Welding wire enters a robot's hollow boom through a hand window in its side. This part closes the window and carries the wire's inlet. Datum: the window's centre.

- Window 256 × 146 with 20 mm corner radii, in a flat painted wall 8 thick.
- Four M6 threads in the wall on 278 × 168.
- The inlet is an insulating coupling, M20 × 1.5, with 14 of thread and a locknut 5 thick. It sits at the centre, pointing straight out.
- The wire is live during welding; the coupling does the insulating.
- It comes off by hand tool whenever cables are changed.
- Dust, spatter and splashes outside. The joint is bedded on liquid sealant.
- 20 a year.

The job is a flat lid with one fitting, so I laser-cut it from 4 mm S235 sheet and powder-coat it. At 20 a year a pressed lid with a rim would need a tool for no gain.

The outline is 300 × 190 mm, 22 mm beyond the window on every side. That gives the sealant a broad flat land and puts the screw holes in its middle, 11 mm from the edge. The corners are rounded to 8 mm so they don't catch hands or cables.

At 4 mm the lid stays flat between four screws, and the coupling's 14 mm thread still passes through it and the 5 mm nut. The inlet hole is 20.5 mm, a free fit for M20. The screw holes are 6.6 mm, which takes up small errors in the wall's threads.

The part in FreeCAD (millimetres):

```python
"""Wire cover."""

import FreeCAD as App
import Part
from FreeCAD import Vector

CLEAR = {3: 3.4, 4: 4.5, 5: 5.5, 6: 6.6, 8: 9, 10: 11, 12: 13.5, 16: 18, 20: 22, 24: 26}


def corners(wide, high, centre=(0, 0)):
    return [(centre[0] + a * wide / 2, centre[1] + b * high / 2) for a, b in ((-1, -1), (1, -1), (1, 1), (-1, 1))]


COVER_T = 4
COVER_LAP = 22
HAND_SIZE = (300, 190)


def rod(d, z0, z1, place=(0, 0)):
    return Part.makeCylinder(d / 2, z1 - z0, Vector(place[0], place[1], z0))


def plate(size, z0, z1, radius):
    wide, high = size
    box = Part.makeBox(wide, high, z1 - z0, Vector(-wide / 2, -high / 2, z0))
    upright = [e for e in box.Edges if e.BoundBox.ZLength > (z1 - z0) / 2]
    return box.makeFillet(radius, upright)


def cover_bolts(size, centre=(0, 0)):
    return corners(size[0] - COVER_LAP, size[1] - COVER_LAP, centre)


def cover(size):
    holes = [rod(CLEAR[6], 0, COVER_T, place) for place in cover_bolts(size)]
    return plate(size, 0, COVER_T, 8).cut(holes)


result = cover(HAND_SIZE).cut(rod(20.5, 0, COVER_T))
Part.show(result)
```
